A lifting carrier has sixteen slow hinges between 20 mm steel plates, and one pin is to serve them all. Depths are from the outer face of the plate that holds the pin.

- 0 to 20: holding plate, bore 36 H7 with 0.5 mm chamfers at both mouths, with three M6 threads on a 48 mm circle in its face.
- 22 to 42: dry bronze bush in the moving plate, which itself reaches to 44; bore 30 when pressed in, with a 0.5 mm chamfer at the collar. Its collar, 42 mm across, faces the holding plate.
- The gap between the plates varies by ±2 mm from weld to weld. Shims of 0 to 4 mm, normally 2, bored 37 mm, may go on the outer face. End play: 0.2 mm.
- Another plate may pass at 48.
- Load: up to 12 kN across the bush, swinging up to 134 degrees. No grease.
- 640 a year.

The pin is held at one end only, so it works as a short cantilever. At the step beside the bush it bends with 12 kN x 10 mm / 2,650 mm³ = 45 MPa. The real demand is a hard, smooth surface for the dry bush, where the pressure is 12,000 / (30 x 20) = 20 MPa. Hence 42CrMo4, turned, induction-hardened along the shank and ground to 29.96 mm.

The part in the holding plate is thicker, 35.96 mm. The step between the two makes a shoulder that takes side thrust from the bush's collar. It lies 23.8 mm under the flange: with the normal 2 mm shim that leaves 0.2 mm of play, and another shim restores it when the gap differs.

A 60 x 6 mm flange with three screws stops the pin from turning or creeping. Both inner corners have a 0.5 mm radius, and the tip ends just inside the moving plate's far face.

CAD program (CadQuery, mm):

```python
"""Pivot pin. Z = 0 is the flange's underside, a shim's thickness (normally 2) outside the holding plate's outer face; the shank points to -Z."""

import cadquery as cq

CLEAR = {3: 3.4, 4: 4.5, 5: 5.5, 6: 6.6, 8: 9, 10: 11, 12: 13.5, 14: 15.5}  # ISO 273 clearance holes

THICK = 20
PIN_D, PIN_SEAT, PIN_PLAY, PIN_FLANGE_D, PIN_FLANGE_T, PIN_CIRCLE = 30, 36, 0.04, 60, 6, 24
COLLAR_T = 2
THRUST = 4
LEAD_IN = 0.5
SHIM_T, END_PLAY = 2, 0.2
PLANE = THICK + THRUST  # from one plate of the linkage to the next


def spin(*points):
    """A body of revolution about Z from (diameter, z) corners."""
    half = cq.Workplane("XZ").polyline([(d / 2, z) for d, z in points]).close()
    return half.revolve(360, (0, 0), (0, 1))


PIN_SHOULDER = END_PLAY + COLLAR_T - PLANE - SHIM_T

d, seat, tip = PIN_D - PIN_PLAY, PIN_SEAT - PIN_PLAY, 0.5 - PLANE - THICK - SHIM_T
pin = spin((0, tip), (d - 2, tip), (d, tip + 1), (d, PIN_SHOULDER), (seat - 1, PIN_SHOULDER), (seat, PIN_SHOULDER + LEAD_IN), (seat, 0), (PIN_FLANGE_D, 0),
           (PIN_FLANGE_D, PIN_FLANGE_T), (0, PIN_FLANGE_T))
roots = pin.edges("%CIRCLE").filter(
    lambda e: any(abs(2 * e.radius() - size) < 0.01 and abs(e.Center().z - z) < 0.01 for size, z in ((d, PIN_SHOULDER), (seat, 0)))
)
pin = roots.fillet(LEAD_IN)
pin = (
    pin.faces(">Z")
    .workplane(origin=(0, 0, 0))
    .polarArray(PIN_CIRCLE, 0, 360, 3)
    .hole(CLEAR[6], PIN_FLANGE_T)
)

result = pin
```
